A right-hand mecanum wheel, 80 mm across, carries nine free rollers at 45°. Two pieces that meet at its middle plane hold them. Two such wheels go on each robot, so 8,000 pieces a year.

From the wheel's axis and middle plane, in mm:

- Roller axes pass 32.3 from the wheel's axis. Pins are 2.5 across and 44 long.
- Rollers have a core 37 long and 8.4 thick at its ends, in a tread 34.5 long, 15.4 thick in the middle and 11.2 at its ends. They must spin freely, and their ends take thrust.
- The wheel's centre enters from outside: a 16.6 pilot through the middle plane, and a rim of radius 21.3 at height 2, where its outer edge has a 0.5 chamfer, widening to 22.1 at 12.
- Five 2.2 screws on radius 13 clamp everything.
- Nothing may touch the floor before the rollers; play and bending take 0.9.
- One roller may carry 66 N while the wheel turns with 1.0 N m.
- The rollers must stay put while the wheel is being closed.

At 8,000 a year, with nine slanted seats in each, this is a moulding. PA6-GF30 gives the strength: I estimate 35 MPa at a tooth's root, a third of what it bears.

The piece is made to fit a copy of itself turned over, so one tool serves both sides. A peg and a hole, opposite each other on radius 17, line the two up.

Nine teeth on a 2 mm flange end in lobes with slanted faces, which leave a roller 0.35 mm of play at each end. Each lobe has a pocket open toward the middle plane. The tool can then pull straight, and the other half shuts the pins in. The pocket is 0.08 mm narrower than the pin and grips it during assembly; a funnel 3.8 mm wide guides the pin in.

A 2 mm rib ties each lobe to the barrel. The tooth tips stay about 1.4 mm inside the rollers' outline.

The part in FreeCAD (millimetres):

```python
"""Hub half right. Two of these, one turned over, make the hub of a right-hand wheel. Payload and peak torque put about 35 MPa on a tooth's root, a third of its strength."""

from math import radians, sin, tan
import FreeCAD as App
import Part
from FreeCAD import Vector

AXLE_Z = 40
ROLLERS, ROLLER_ANGLE, WHEEL_R, WHEEL_HALF = 9, 45, AXLE_Z, 17.7
ROLLER_R = 7.7
ROLLER_CIRCLE = WHEEL_R - ROLLER_R
CORE_L = 37
PIN_D = 2.5
PIN_L = 44
PIN_PLAY = 0.2
END_PLAY = 0.35
PIN_GRIP, POCKET_MOUTH = 0.08, 3.8  # a pin is pressed into its pocket through a funnel
LOBE_R, TOOTH_EDGE_R = 4.6, 1.6
TOOTH = [(27, 10.9, 2), (36.6, 10.9, 3.7), (34.1, 18.6, 4.4)]  # valley, front and back corner: x, y, radius
FLANGE_Z, BARREL_BORE_R, BARREL_R, CONE_R = 15.7, 22.5, 24.4, 26.5
RIB_FROM, RIB_L, RIB_T, RIB_Z, RIB_DRAFT = (30.5, 16.2), 15, 2, 11.8, 4  # from each lobe to the barrel
WAIST_R = 23.3
WAIST_BORE_R = 21.7
WEB_ROOT_R = 1
DOME_AT, DOME_L, DOME_H, DOME_R = (28.2, 14.8), 11, 0.6, 7
WEB_T, PILOT_D, PILOT_PLAY = 2, 16.6, 0.3
HUB_SCREW_R = 13
HUB_SCREW_HOLE = 2.6
PEG_R, PEG_D, PEG_H, PEG_PLAY = 17, 2.5, 1.6, 0.2
DRAFT = 1
SPOKES = 5
FACE_Z = 15.8
SPOKE_Z = 12
ORIGIN, UP = Vector(0, 0, 0), Vector(0, 0, 1)


def both_sides(half):
    return half + [(-x, y) for x, y in reversed(half)]


SLANT = sin(radians(ROLLER_ANGLE))
LOBE_FACE_AT = CORE_L / 2 + END_PLAY
TURNS = [k * 360 / ROLLERS for k in range(ROLLERS)]


def roller_place():
    return App.Placement(Vector(ROLLER_CIRCLE, 0, 0), App.Rotation(Vector(1, 0, 0), -ROLLER_ANGLE))


def lean(height, draft=DRAFT):
    return height * tan(radians(draft))


def roller_prism(points, mid, start, length):
    """Prism along a roller's axis. An arc through mid closes its profile."""
    points = [Vector(x, y, 0) for x, y in points]
    arc = Part.Arc(points[-1], Vector(*mid, 0), points[0]).toShape()
    face = Part.Face(Part.Wire(Part.makePolygon(points).Edges + [arc]))
    place = roller_place() * App.Placement(Vector(0, 0, start), App.Rotation())
    return face.extrude(Vector(0, 0, length)).transformed(place.toMatrix())


def turned(points):
    """Solid of revolution about the axle, from radii and heights."""
    points = [Vector(x, 0, z) for x, z in points]
    return Part.Face(Part.makePolygon(points + points[:1])).revolve(ORIGIN, UP, 360)


def star_outline(z, inset=0):
    """The flange: nine teeth, each with a short front, a round tip and a long back."""
    corners = [(App.Rotation(UP, turn).multVec(Vector(x, y, z)), r) for turn in TURNS for x, y, r in TOOTH]
    arcs = []
    for i, (at, r) in enumerate(corners):
        u = (at - corners[i - 1][0]).normalize()
        v = (corners[(i + 1) % len(corners)][0] - at).normalize()
        a, b = Vector(-u.y, u.x, 0), Vector(-v.y, v.x, 0)  # into the star
        if u.cross(v).z < 0:
            r = -r  # a valley is round about a point outside
        centre = at + (a + b) * (r / (1 + a.dot(b)))
        r -= inset
        arcs.append([centre - n * r for n in (a, (a + b).normalize(), b)])
    edges = []
    for i, arc in enumerate(arcs):
        edges.append(Part.Arc(*arc).toShape())
        edges.append(Part.makeLine(arc[2], arcs[(i + 1) % len(arcs)][0]))
    return Part.Wire(edges)


def lobe():
    """Boss under a tooth: round about the pin, with a slanted face for the roller to bear on."""
    profile = [(-LOBE_R, 0), (-LOBE_R, -2 * LOBE_R), (LOBE_R, -2 * LOBE_R), (LOBE_R, 0)]
    boss = roller_prism(profile, (0, LOBE_R), LOBE_FACE_AT, 3 * LOBE_R)
    depth = 2 * LOBE_R
    star = Part.makeLoft([star_outline(FLANGE_Z), star_outline(FLANGE_Z - depth, lean(depth))], True, True)
    return boss.common(star)


def rib():
    """Ties a lobe to the barrel behind the roller's end, so that the flange alone doesn't carry it."""
    x, y = RIB_FROM
    sections = []
    for z in (RIB_Z, FLANGE_Z + 0.3):
        grow = lean(z - RIB_Z, RIB_DRAFT)
        x0, x1 = x - RIB_L - grow, x + grow
        y0, y1 = y - RIB_T / 2 - grow, y + RIB_T / 2 + grow
        corners = [(x0, y0), (x1, y0), (x1, y1), (x0, y1), (x0, y0)]
        sections.append(Part.makePolygon([Vector(cx, cy, z) for cx, cy in corners]))
    return Part.makeLoft(sections, True, True)


def dome():
    """Shallow oval swelling on the outside of a tooth."""
    centre = Vector(*DOME_AT, WHEEL_HALF - DOME_R)
    axis = Vector(*DOME_AT, 0).normalize()
    profile = [(-DOME_L / 2, -0.2), (0, DOME_H), (DOME_L / 2, -0.2)]
    start, top, end = [centre + axis * x + UP * (DOME_R + y) for x, y in profile]
    face = Part.Face(Part.Wire([Part.Arc(start, top, end).toShape(), Part.makeLine(end, start)]))
    pad = face.rotated(centre, axis, -90).revolve(centre, axis, 180)
    return pad.common(Part.makeBox(WHEEL_R, WHEEL_R, DOME_R, Vector(0, 0, WHEEL_HALF - 0.1)))


def pin_pocket():
    """Seat of a pin's end: its walls grip the pin, and open out toward the wheel's middle."""
    r, end = (PIN_D - PIN_GRIP) / 2, PIN_L / 2 + PIN_PLAY
    funnel = [(r, 0), (r, PIN_D / 2), (POCKET_MOUTH / 2, LOBE_R), (POCKET_MOUTH / 2 + lean(LOBE_R, 2 * DRAFT), 2 * LOBE_R)]
    pocket = roller_prism(both_sides(funnel), (0, -r), LOBE_FACE_AT - 1, end - LOBE_FACE_AT + 1)
    wall = App.Placement(Vector(0, (end + r) * SLANT, (end - r) * SLANT), App.Rotation(UP, Vector(0, 1, lean(1))))
    beyond = Part.makeBox(2 * WHEEL_R, 2 * WHEEL_R, WHEEL_R, Vector(-WHEEL_R, -WHEEL_R, 0))
    return pocket.cut(beyond.transformed(wall.toMatrix()))


def all_round(shape):
    return [shape.rotated(ORIGIN, UP, turn) for turn in TURNS]


flare = FLANGE_Z - (CONE_R - BARREL_R)
flange = Part.Face(star_outline(FLANGE_Z)).extrude(Vector(0, 0, WHEEL_HALF - FLANGE_Z))
flange = flange.makeFillet(TOOTH_EDGE_R, [e for e in flange.Edges if e.CenterOfMass.z > WHEEL_HALF - 0.01])
barrel = turned([(0, 0), (WAIST_R, 0), (BARREL_R, flare), (CONE_R, FLANGE_Z), (0, FLANGE_Z)])
half = flange.fuse(barrel).removeSplitter()
for shape in (lobe(), rib(), dome()):
    half = half.multiFuse(all_round(shape)).removeSplitter()
half = half.cut(all_round(pin_pocket()))

bore = (PILOT_D + PILOT_PLAY) / 2
hollow = turned([(0, 0), (bore, 0), (bore, WEB_T - 0.3), (bore + 0.3, WEB_T), (WAIST_BORE_R, WEB_T),
                 (BARREL_BORE_R - lean(FACE_Z - SPOKE_Z), SPOKE_Z), (BARREL_BORE_R, FACE_Z), (CONE_R, WHEEL_HALF), (0, WHEEL_HALF)])
web_root = [e for e in hollow.Edges if isinstance(e.Curve, Part.Circle) and abs(e.Curve.Radius - WAIST_BORE_R) < 0.001]
half = half.cut(hollow.makeFillet(WEB_ROOT_R, web_root))

screw_hole = Part.makeCylinder(HUB_SCREW_HOLE / 2, WEB_T, Vector(HUB_SCREW_R, 0, 0))
holes = [screw_hole.rotated(ORIGIN, UP, k * 360 / SPOKES) for k in range(SPOKES)]
holes.append(Part.makeCylinder((PEG_D + PEG_PLAY) / 2, WEB_T, Vector(0, -PEG_R, 0)))
half = half.cut(holes)

peg = Part.makeCylinder(PEG_D / 2, PEG_H, Vector(0, PEG_R, -PEG_H))
peg = peg.makeChamfer(0.3, [e for e in peg.Edges if e.CenterOfMass.z < -PEG_H + 0.01])
half = half.fuse(peg).removeSplitter()

result = half
Part.show(result)
```
